A pouch cell has to stay put in the belly of a toy quadcopter, and this piece holds it to the floor.

- Cell: 20 mm wide, 27 mm long, 5.7 g, with a soft foil skin that is never quite flat. The last 3.5 mm at one end is its protection board, whose underside is 0.75 mm higher than the pouch's.
- Floor: flat plastic with a row of air slots on each side. The slots begin 4.7 mm from the cell's centreline and must stay open.
- Height to spare under the cell: 0.8 mm.
- A hard knock is about 40 times gravity, so the cell pulls with 2.2 N in any direction.
- Nothing sharp or hard may press on the foil.
- 200,000 a year, placed by hand in one movement.

Double-sided foam tape sticks at once, follows an uneven pouch and has nothing hard in it. A steel-rule die cuts it from the roll.

The width comes from the slots: 8 mm leaves 0.7 mm to each row. The length of 22 mm stops 2.5 mm short of each end of the cell. At one end the last 1 mm lies under the protection board and holds nothing. That leaves 8 × 21 = 168 mm² of adhesive on the pouch, on which 2.2 N is only 0.013 MPa. At 0.5 mm thick it stays within the height and still gives a little. The corners are rounded to 1 mm, so they do not lift when the backing is peeled.

The part in CadQuery (millimetres):

```python
"""Cell pad."""

import cadquery as cq

PAD_W, PAD_L, PAD_T = 8, 22, 0.5
PATCH_R = 1

result = (
    cq.Workplane("XY")
    .rect(PAD_W, PAD_L)
    .extrude(PAD_T)
    .edges("|Z")
    .fillet(PATCH_R)
)
```
